The last piece of a robot arm turns the reducer's output into a standard tool face. Datum: the reducer's output face, z outward.

Reducer side: 52 mm across, centre hole 11 mm and 3 mm deep, twelve M3 threads on a 30 mm circle at 15°, 45° and so on, and a 3 mm dowel at radius 23, -15°. Tool side, at z 11: ISO 9409-1-31.5-4-M5, with a 40 h8 spigot, 20 H7 recess, four M5 on 31.5 mm from 45°, and a 5 H7 pin at radius 15.75, 90°. Its threads must stand being used again.

A lip seal runs on the 52 mm rim. Fixed parts round it end at z 4.5, but for two 4 mm pins at radius 34, which reach z 16.5 and hold the tool changer's ring. Nothing else may stand beside the spigot beyond z 4.5.

Loads: 140 N acting 80 mm in front of the face, and 23 N m of torque. Make 1,200 a year.

Tool threads that must stand being used again and a rim under a lip seal both ask for steel: C45, turned from bar and nickel plated.

- The rim is 52 mm across and 4.5 mm thick; the 40 mm spigot stands 6.5 mm beyond it. An 11 mm boss at the back centres the piece in the reducer.
- Of the reducer's twelve threads, four lie under the M5 holes and two crowd the tool's pin. The other six take M3 screws, sunk 5 mm so that their heads stay 2 mm under the face.
- Between each screw's seat and the nearest M5 thread about 2.5 mm of steel is left.
- If the 3 mm dowel carried all the torque alone, it would see 23 / 0.023 = 1,000 N, or 141 MPa. The clamped faces share that.
- The tool's pin hole goes right through, so the pin can be pressed in against a stop before assembly.

CAD program (FreeCAD, mm):

```python
"""Tool flange."""

import math
import FreeCAD as App
import Part
from FreeCAD import Vector

FLANGE = 90
PLAY = 0.04  # a pilot is so much under its bore
BOND = 0.02  # a bonded pin's hole is reamed so much over
CLEAR = {3: 3.4, 4: 4.5, 5: 5.5, 6: 6.6}  # ISO 273 medium clearance holes


def polar(radius, angle):
    return radius * math.cos(math.radians(angle)), radius * math.sin(math.radians(angle))


def circle_of(pcd, count, start=0):
    return [polar(pcd / 2, start + 360 * k / count) for k in range(count)]


WRIST_FRONT = 51
CUP_LENGTH = 28
CUP_OUTPUT_D = 52
CUP_OUTPUT_HOLES = circle_of(30, 12, 15)
CUP_OUTPUT_PIN = [polar(23, -15)]
ISO_SPIGOT, ISO_RECESS, ISO_HOLES, ISO_PIN = 40, 20, circle_of(31.5, 4, 45), [(0, 15.75)]  # ISO 9409-1-31.5-4-M5
ISO_SPIGOT_LENGTH, FLANGE_T = 6.5, FLANGE - WRIST_FRONT - CUP_LENGTH  # only the two pins of the changer's ring stand beside the spigot
FLANGE_PLATE_T = FLANGE_T - ISO_SPIGOT_LENGTH
FLANGE_HOLES, FLANGE_SCREW_SEAT = [CUP_OUTPUT_HOLES[k] for k in (0, 5, 6, 8, 9, 11)], 6  # sunk in the face, in pairs between the ISO threads


def section_of(points):
    """A closed (radius, z) section, to be revolved about z."""
    corners = [Vector(r, 0, z) for r, z in points]
    return Part.Face(Part.makePolygon(corners + corners[:1]))


def chamfered(points, size=0.4):
    """A turned section, drawn anticlockwise, with its outside corners broken."""
    out = []
    for before, here, after in zip(points[-1:] + points, points, points[1:] + points[:1]):
        before, here, after = Vector(*before, 0), Vector(*here, 0), Vector(*after, 0)
        a, b = (here - before).normalize(), (after - here).normalize()
        corner = [here - a * size, here + b * size] if a.cross(b).z > 0.99 else [here]
        out += [(p.x, p.y) for p in corner]
    return out


def bore(d, z0, z1, points):
    return [Part.makeCylinder(d / 2, abs(z1 - z0), Vector(x, y, min(z0, z1))) for x, y in points]


def tool_flange_section():
    pilot, spigot_r = (11 - PLAY) / 2, (ISO_SPIGOT - PLAY) / 2
    return chamfered([(3, -2.5), (pilot, -2.5), (pilot, 0), (CUP_OUTPUT_D / 2, 0), (CUP_OUTPUT_D / 2, FLANGE_PLATE_T), (spigot_r, FLANGE_PLATE_T), (spigot_r, FLANGE_T),
                      (ISO_RECESS / 2, FLANGE_T), (ISO_RECESS / 2, FLANGE_T - 6), (3, FLANGE_T - 6)])


flange = section_of(tool_flange_section()).revolve(Vector(0, 0, 0), Vector(0, 0, 1), 360)
flange = flange.cut(bore(6, FLANGE_T, FLANGE_SCREW_SEAT, FLANGE_HOLES))  # screw seats
flange = flange.cut(
    bore(CLEAR[3], FLANGE_SCREW_SEAT, -1, FLANGE_HOLES)  # screw holes
    + bore(5, FLANGE_T, -1.6, ISO_HOLES)  # tool threads
    + bore(5, FLANGE_T, -1, ISO_PIN)  # pin hole
    + bore(3 + BOND, FLANGE_PLATE_T, -1, CUP_OUTPUT_PIN)  # dowel hole
)

result = flange
Part.show(result)
```
